This part joins the thigh to the shin of a prosthetic leg and takes a damper's push. Origin on the knee axis: x along it, y forward, z up.
- Axle: 12 mm, in two needle bearings 16 outside and 14 wide, centred at x ±16. Thrust faces of the shin stand at x ±24, each behind a 0.5 mm washer, its cheeks at ±25.5.
- Damper eye: 17 wide, 9 in radius, a 1 mm washer each side, on a 10 × 40 mm pin at y -25, z 8. It pushes with up to 7.4 kN. The pin's end screws and washers add 4 mm a side.
- Alignment flange: 42 × 43, seated at z 17, with four M5 screws at 30 × 31 that enter 12 mm.
- Straight: rests on a pad at z -1.8, y 20 to 31.
- Bent 120 degrees: lands on a flat that then lies at z -8, y -24 to -34, with 6.7 kN. Just before, it squeezes a soft pad at y -13 to -24, which stands 0.8 mm above the flat.
- Ring magnet, 26 × 20 × 3, round the axis at x -20 to -23.
- Sweat and rain; 1,000 a year.

The damper's 7.4 kN and the 6.7 kN stop load call for strong, light metal, so the head is milled from 7075. Bare, it would pit in sweat, worst where it touches the steel pin and screws. So it is anodised, 10 to 15 µm thick, and the pin's bore with it: half the layer grows inward on each side, so 10.02 mm narrows to 10.005 at the least, and the pin still slides in. Only the bearing seats and the threads are masked; the cups' press fit closes the seats, and locking compound the threads.

The body is 40 mm wide, which leaves room for the pin's screws inside the cheeks. A 20 mm hub runs on to x ±23.4. It carries the bearings close to the shin's faces, and the magnet fits round it. The bearing seats are bored to 15.97 mm to grip the cups.

A 19.2 mm fork takes the eye and its washers. Its floor lies 15.3 mm behind the axis, which clears the eye by 0.7 mm and leaves 7.3 mm of metal to the bearing bore. Each arm is 10.4 mm wide, so the pin presses with 7,400 / (2 × 10 × 10.4) = 36 MPa.

The arms hang below the pin and end in flat undersides at z -8, which meet the stop squarely. A nose in front does the same on the pad. The M5 threads are 13.5 mm deep.

The model, in CadQuery:

```python
"""Knee head."""

import math
import cadquery as cq

LEVER, LEVER_RISE = 25, 8  # the damper's pin behind and above the knee axis
PITCH = {1.6: 0.35, 2: 0.4, 2.5: 0.45, 3: 0.5, 4: 0.7, 5: 0.8, 6: 1, 8: 1.25, 10: 1.5, 22: 1, 32: 1}
FLANGE_SCREW = 5
FLANGE_PITCH = (30, 31)
FLANGE_R = 6
FLANGE_THREAD = 13.5
FLANGE_SIZE = [pitch + 2 * FLANGE_R for pitch in FLANGE_PITCH]
HEAD_W, HEAD_NOSE, HEAD_EDGE, HEAD_R, EYE_R = 40, -1.8, 1, 14, 9
HEAD_TOP = LEVER_RISE + EYE_R
ARM_Z, ARM_END, ARM_ROOT, HOLLOW_R, TIP_R = -8, -LEVER - EYE_R, -14.6, 6.5, 1.5  # the arms hang down under the damper's pin, and their flat undersides end flexion
HEAD_OUTLINE = [(0, 0, HEAD_R), (20, HEAD_NOSE - HOLLOW_R, -HOLLOW_R), (33, HEAD_NOSE + TIP_R, TIP_R), (FLANGE_SIZE[1] / 2, HEAD_TOP - 8, 8), (-LEVER, LEVER_RISE, EYE_R),
                (ARM_END + TIP_R, ARM_Z + TIP_R, TIP_R), (ARM_ROOT, ARM_Z - HOLLOW_R, -HOLLOW_R)]
HUB_D, HUB_X = 20, 23.4
EYE_W = 17
EYE_THRUST = (18, 1)
FORK_X, FORK_Y = EYE_W / 2 + EYE_THRUST[1] + 0.1, -15.3
AXLE_BEARING = (12, 16, 14)
SHAFT_D = 10
CUP_GRIP = 0.03
AXLE_SEAT, SHAFT_SEAT = AXLE_BEARING[1] - CUP_GRIP, SHAFT_D + 0.02  # as bored; the head is then anodised, with the bearing seats and threads masked


def round_pulleys(circles, plane="XY"):
    """The outline that a belt takes round circles (x, y, radius), anticlockwise; a negative radius is hollow."""
    runs = []
    for (x0, y0, r0), (x1, y1, r1) in zip(circles, [*circles[1:], circles[0]]):
        out = math.atan2(y1 - y0, x1 - x0) - math.acos((r0 - r1) / math.hypot(x1 - x0, y1 - y0))
        runs.append(((x0 + r0 * math.cos(out), y0 + r0 * math.sin(out)), (x1 + r1 * math.cos(out), y1 + r1 * math.sin(out))))
    outline = cq.Workplane(plane).moveTo(*runs[0][0])
    for (_, b), (c, _) in zip(runs, [*runs[1:], runs[0]]):
        outline = outline.lineTo(*b)
        if math.dist(b, c) > 1e-6:
            outline = outline.tangentArcPoint(c, relative=False)
    return outline.close()


def bore(y, z, d, x, edge=0.3):
    """A bore along X from -x to x, chamfered at both ends."""
    r = d / 2
    return (
        cq.Workplane("XY", origin=(0, y, z))
        .polyline([(-x, 0), (-x, r + edge), (-x + edge, r), (x - edge, r), (x, r + edge), (x, 0)])
        .close()
        .revolve(360, (0, 0, 0), (1, 0, 0))
    )


def tapped(d, depth):
    """A blind tapped hole that goes down from z = 0, drilled three pitches deeper."""
    drill, bottom = d - PITCH[d], -depth - 3 * PITCH[d]
    tip = bottom - 0.3 * drill
    return (
        cq.Workplane("XZ")
        .polyline([(0, 0), (d / 2, 0), (d / 2, -depth), (drill / 2, -depth), (drill / 2, bottom), (0.005, tip), (0, tip)])
        .close()
        .revolve(360, (0, 0, 0), (0, 1, 0))
    )


head = round_pulleys(HEAD_OUTLINE, "YZ").extrude(HEAD_W / 2, both=True)
head = head.faces("|X").edges().chamfer(HEAD_EDGE)
head = head.union(cq.Workplane("YZ").circle(HUB_D / 2).extrude(HUB_X, both=True))
head = head.cut(cq.Workplane("XY").box(2 * FORK_X, 30, 40).translate((0, FORK_Y - 15, 0)))
for y, z, d, x in ((0, 0, AXLE_SEAT, HUB_X), (-LEVER, LEVER_RISE, SHAFT_SEAT, HEAD_W / 2)):
    head = head.cut(bore(y, z, d, x))

flange_hole = tapped(FLANGE_SCREW, FLANGE_THREAD).val()
head = head.cut(
    cq.Workplane("XY", origin=(0, 0, HEAD_TOP))
    .rarray(*FLANGE_PITCH, 2, 2)
    .eachpoint(lambda loc: flange_hole.moved(loc), True)
)

result = head
```
